In each wing of a model aeroplane, two carbon strips carry the bending. Something must hold them apart and carry the shear between them.

The strips are 10 mm wide. Their inner faces lie 30.7 mm apart at the root end and 21.3 mm at the tip end, with a straight taper. Foam supports the space behind, and outboard of 288 mm also in front.

Along the span, from the wing's root:
- root ribs fill the first 9 mm, and the part is glued to their outer face;
- a block round the wing joiner lies against the part from 243 to 288 mm and hands in about 210 N;
- the tip piece begins at 1,164 mm.

In the worst pull-out the wing carries 110 N, centred 509 mm out. Mass matters. Two per aircraft, 400 a year.

Shear between two straight, tapering strips calls for a plain flat web. It is cut by laser from 3 mm plywood as a trapezium 1,155 mm long, 30.5 mm high at the root and 21.1 mm at the tip. That leaves 0.1 mm for glue under each strip and 0.2 mm at each end.

Outboard of the joiner block the shear is at most 110 N. Taken all the way out to 509 mm, where the web is 26.4 mm high, it gives 110 / (26.4 × 3) = 1.4 MPa, well within birch plywood. The glue line along each strip sees about the same stress, because it is as wide as the web is thick.

There are no lightening holes. The web is at most about ten times as high as it is thick, so at 1.4 MPa it is far from buckling even without the foam, and an unbroken face gives the joiner block a full bond.

The outline has no handed feature, so one piece serves both wings, turned over.

The part in build123d (millimetres):

```python
"""Spar web. The origin lies 9.1 mm outboard of the wing's root, at mid-height and mid-thickness; x runs toward the tip, y up."""

import math
from build123d import *

GLUE = 0.1
PLY = 3
SPAN = 2600
ROOT_X = 116
PANEL = SPAN / 2 - ROOT_X
ROOT_CHORD, TIP_CHORD, SWEEP = 260, 185, 40
CAMBER, CAMBER_AT, THICKNESS = 0.03, 0.4, 0.13  # NACA 3413
TIP_CAP, TIP_SPIGOT = 14, 6
TIP_X = PANEL - TIP_CAP
CORE_X = (3 * PLY + GLUE, TIP_X - TIP_SPIGOT - GLUE)
SPAR_AT = 0.36
CAP_T = 1
CAP_SINK = 0.3


def half_thickness(u):
    """NACA four-digit thickness at chord fraction u, for a section as thick as it is long."""
    return 5 * (0.2969 * math.sqrt(u) - 0.126 * u - 0.3516 * u ** 2 + 0.2843 * u ** 3 - 0.1036 * u ** 4)


def wing_chord(x):
    return ROOT_CHORD + (TIP_CHORD - ROOT_CHORD) * x / PANEL


def wing_point(x, u, side, out=0.0):
    """A point of the core's upper (1) or lower (-1) face or its camber line (0), moved out square to the face."""
    def on(u):
        camber = CAMBER * (1 - ((u - CAMBER_AT) / (CAMBER_AT if u < CAMBER_AT else 1 - CAMBER_AT)) ** 2)
        return Vector(x, SWEEP * x / PANEL + u * wing_chord(x), (camber + side * THICKNESS * half_thickness(u)) * wing_chord(x))
    way = (on(u + 1e-6) - on(u)).normalized()
    return on(u) + (Vector(0, -way.Z, way.Y) * side if u else Vector(0, -1, 0)) * out


def hinge_place(point, at, x):
    """On the spanwise line through the camber line at chord fraction at, at span station x: x along the line, y aft, z up."""
    way = (point(1, at, 0) - point(0, at, 0)).normalized()
    return Plane(point(x, at, 0), x_dir=way, z_dir=way.cross(Vector(0, 1, 0))).location


def seen_in(plane, shape):
    """A face or point that lies in a plane, in that plane's own x and y."""
    local = plane.to_local_coords(shape)
    return (local.X, local.Y) if isinstance(local, Vector) else local


def cap_seat(x, side):
    """The middle of a spar cap's inner face."""
    return wing_point(x, SPAR_AT, side) - Vector(0, 0, side * (CAP_SINK + CAP_T))


FORWARD = Rot(90, 0, 0)
WEB_PLANE = Plane(hinge_place(wing_point, SPAR_AT, CORE_X[0]) * FORWARD)

ends = (CORE_X[0] + GLUE, CORE_X[1] - GLUE)
with BuildPart() as web:
    with BuildSketch():
        Polygon(*[seen_in(WEB_PLANE, cap_seat(x, side) - Vector(0, 0, side * GLUE)) for x, side in zip(ends + ends[::-1], (-1, -1, 1, 1))], align=None)
    extrude(amount=PLY / 2, both=True)

result = web.part
```
